A bar sweeps rejected articles across a glass-topped table into a tote. The tote's opening is shorter than the bar, so articles near the bar's far end must be steered inward.

Datum: the bar's far end, its front face, and the centre of the lower slot in that face.
- The slot takes M4 nuts. The table is 22 mm below its centre.
- The tote's opening starts 39 in from the bar's end; articles should arrive at least 50 inside it.
- A drive plate closes off the bar's end and stands out in front of it.
- The bar passes a glass screw centred 1 beyond its end: head 9.5 across, its top 4.75 above the table, on a washer 20 across and 2 high.
- Speed 500 mm/s, push up to 200 N.
- It must not scratch glass or tear bags.
- 100 a year, no mould.

Steering needs a slanted face. Mine runs back from the bar's end at about 47° to the bar, so articles slide inward and don't jam. It covers 104 mm of the bar, which puts them some 65 mm inside the tote's opening, and it reaches 112 mm forward.

Sintered PA12 needs no mould and won't scratch glass. The block is 32 mm high and runs 5 mm above the table. A pocket 9 mm deep from below saves material.

At that height it would pass the glass screw with only 0.25 mm to spare. A rebate along the outer edge, 10 wide and 4 high, raises this to 4.25 mm and also spans the washer.

Three M4 screws go straight back into the bar's slot, 27, 51 and 75 mm from the block's outer end. Their heads are sunk into the slanted face, each at least 1.5 mm deep, so that no bag can catch on them. With the screws 3 mm further in, the innermost head's edge would stand about 0.4 mm out of that face, and the middle one would be barely flush.

The part in FreeCAD (millimetres):

```python
"""Far wedge. y = 0 is its outer end, which sits 0.5 in from the bar's end; x = 0 is the bar's front face, with -x forward, and z = 0 the slot's centre."""

import FreeCAD as App
import Part
from FreeCAD import Vector

TABLE_Z = 750
BAR_Z = 782
WEDGE_X, WEDGE_Y, WEDGE_H = 112, 104, 32
WEDGE_LIFT, WEDGE_REBATE = 5, (10, 4)  # over the glass; the far wedge's way past the glass screws
CLEARANCE = {4: 4.5}
SINK = {4: 7.5}

SLOT_Z = BAR_Z - 10
WEDGE_SCREWS = [(4, y, grip) for y, grip in ((27, 75), (51, 50), (75, 25))]  # their heads lie at least 1.5 deep in the slanted face


def prism(points, z, height):
    """A polygon at height z, extruded upwards."""
    outline = [Vector(x, y, z) for x, y in points]
    return Part.Face(Part.makePolygon(outline + outline[:1])).extrude(Vector(0, 0, height))


def make_near_wedge():
    low = TABLE_Z + WEDGE_LIFT - SLOT_Z
    part = prism([(0, 0), (0, WEDGE_Y), (-4, WEDGE_Y), (-WEDGE_X, 3), (-WEDGE_X, 0)], low, WEDGE_H)
    part = part.cut(prism([(-9, 4), (-9, WEDGE_Y - 11), (14 - WEDGE_X, 4)], low, 9))
    for d, y, grip in WEDGE_SCREWS:
        part = part.cut(Part.makeCylinder(SINK[d] / 2, WEDGE_X - grip, Vector(-WEDGE_X, y, 0), Vector(1, 0, 0)))
        part = part.cut(Part.makeCylinder(CLEARANCE[d] / 2, grip, Vector(-grip, y, 0), Vector(1, 0, 0)))
    return part


rebate = Part.makeBox(WEDGE_X, WEDGE_REBATE[0], WEDGE_LIFT + WEDGE_REBATE[1], Vector(-WEDGE_X, 0, TABLE_Z - SLOT_Z))
part = make_near_wedge().cut(rebate).removeSplitter()

result = part.mirror(Vector(0, 0, 0), Vector(0, 1, 0))
Part.show(result)
```
